- Covers the keys and display of a bench chiller, keeps drips out and passes each press to a switch.
- It is glued to a flat steel panel. Datum: the display's middle on the panel's face.
- Panel openings to cover: 60.6 x 24.6 mm at the datum; 14 mm holes 82 mm either side and 24.5 mm up; three more 21.5 mm down, at 0 and 17.5 mm either side; the 3 mm bores of four standoffs, flush with the face, 69 mm either side and 24.5 mm up, and 30 mm either side and 26 mm down.
- Behind each hole a switch button, 3.5 mm across, ends level with the panel's face. It moves 0.25 mm at 1.6 N. A press should take 2 to 5 N.
- A tinted pane, 60 x 24 mm, is glued to its back. The display behind measures 40.2 x 12.8 mm.
- Flat room: 107 mm either side, 50 mm up, 95 mm down.
- Wiped with a wet cloth; 2,000 a year.

One foil, with the pane behind its window, closes every opening and bends at the keys. I use polyester 0.254 mm thick, formed warm, routed to outline and printed.

Each key is a 10.5 mm square, raised 0.2 mm with walls at 45 degrees. Its corners lie 6.8 mm from its middle, so the raised part fits inside the hole's 7 mm radius and the flat foil round it rests on steel. The hollow behind leaves 0.2 mm to the button, so the foil does not load the switch at rest. A press moves it 0.2 + 0.25 = 0.45 mm. The switch takes 1.6 N of the 5 N allowed; the foil's share is to be tested.

The window of 54 x 18 mm shows the whole display and leaves a 3 mm border to glue the pane to. The outline is 188 mm wide and passes the outer key holes by 5 mm. Its corners are rounded at 4 mm, and its lower edge steps up in the middle.

CAD program (build123d, mm):

```python
"""Keypad."""

from build123d import *

PAD_W, PAD_Z, PAD_R, PAD_STEP = 188, (262.5, 366), 4, (48, 33, 12.5)
DISPLAY_Z = 330
WINDOW = (54, 18)
KEY, KEY_R, EMBOSS = 10.5, 1.5, 0.2
FOIL = 0.254
KEYS = [(-82, 24.5), (82, 24.5), (-17.5, -21.5), (0, -21.5), (17.5, -21.5)]  # from the display's middle


def keypad_outline():
    x, (low, high), (wide, narrow, rise) = PAD_W / 2, [z - DISPLAY_Z for z in PAD_Z], PAD_STEP
    half = [(narrow, low + rise), (wide, low), (x, low), (x, high)]
    with BuildSketch() as outline:
        Polygon(*half, *[(-a, b) for a, b in half[::-1]], align=None)
        fillet(outline.vertices(), PAD_R)
        RectangleRounded(*WINDOW, 1, mode=Mode.SUBTRACT)
    return outline.face()


with BuildPart() as keypad:
    extrude(keypad_outline(), amount=FOIL)
    for z, mode in ((FOIL, Mode.ADD), (0, Mode.SUBTRACT)):  # embossed keys
        with BuildSketch(Plane.XY.offset(z)):
            with Locations(*KEYS):
                RectangleRounded(KEY, KEY, KEY_R)
        extrude(amount=EMBOSS, taper=45, mode=mode)

result = keypad.part
```
